All lines from the control cabinet plug into one cover on a robot's base. Lay out that cover. It closes a box 170 by 136 mm with 10 mm corners, on four M5 screws 150 by 116 mm apart. Inside, 158 by 124 mm is free, less a 15 mm boss round each screw.

It carries:
- a motor connector: cut-out 112 by 35 mm, body 140 by 45 mm, four M4 screws 130 by 32 mm apart;
- a data socket: M25 thread, 30 mm hexagons;
- tool and camera sockets: M16, 19 mm hexagons;
- an air fitting: M20, 24 mm hexagons;
- an earth stud: M8, 17 mm hexagon, needing bare metal.

Each nut must be free to turn. The cables' exits in the box will follow your layout. It gets hosed down. 600 a year.

The motor connector is by far the widest, so it takes the upper half, 17 mm above the middle. The five round fittings stand in one row 30 mm below the middle, at x = −56, −24, 1, 29 and 58 mm. The closest pair, tool and camera, is 25 mm apart, and two 19 mm hexagons need 22 mm to turn past each other.

Round holes are 0.4 mm over their threads. The cover's own screws pass 5.5 mm holes.

The sheet is 4 mm thick. That gives the four M4 threads of the motor connector more than five turns, so no loose nuts are needed behind it. Aluminium 5052-H32 stands washing and conducts for the earth point.

The panel is laser-cut, tapped, tumbled and powder-coated, with the earth stud's place masked so that it stays bare. The four M4 threads are plugged meanwhile, as the coat would clog them.

The model, in FreeCAD:

```python
"""Connector panel."""

import FreeCAD as App
import Part
from FreeCAD import Vector

PORT_W = 170
PORT_H = 136
BOX_SCREW_IN = 10
LID_T = 4
PANEL = {"motor": (0, 17), "data": (-56, -30), "tool": (-24, -30), "camera": (1, -30), "air": (29, -30), "earth": (58, -30)}


def oblong(w, h, t, r, at=(0, 0), z=0):
    """A block centred on at, its upright edges rounded by r."""
    box = Part.makeBox(w, h, t, Vector(at[0] - w / 2, at[1] - h / 2, z))
    upright = [e for e in box.Edges if e.BoundBox.ZLength > t / 2]
    return box.makeFillet(r, upright)


def drill(d, at):
    """A cutter for a round hole right through the panel."""
    return Part.makeCylinder(d / 2, LID_T + 2, Vector(at[0], at[1], -1))


def grid(dx, dy, at=(0, 0)):
    return [(at[0] + i * dx / 2, at[1] + j * dy / 2) for i in (-1, 1) for j in (-1, 1)]


PANEL_HOLE = {"data": 25, "tool": 16, "camera": 16, "air": 20, "earth": 8}
MOTOR_CUT_OUT, MOTOR_SOCKET_HOLES = (112, 35), (130, 32)  # heavy-duty bulkhead housing, size 24 B
MOTOR_SOCKET_SCREWS = grid(*MOTOR_SOCKET_HOLES, PANEL["motor"])

plate = oblong(PORT_W, PORT_H, LID_T, 10)

tools = [drill(5.5, at) for at in grid(PORT_W - 2 * BOX_SCREW_IN, PORT_H - 2 * BOX_SCREW_IN)]
tools += [drill(d + 0.4, PANEL[name]) for name, d in PANEL_HOLE.items()]
tools.append(oblong(*MOTOR_CUT_OUT, LID_T + 2, 3, PANEL["motor"], -1))
tools += [drill(4, at) for at in MOTOR_SOCKET_SCREWS]  # M4 threads

result = plate.cut(tools)
Part.show(result)
```
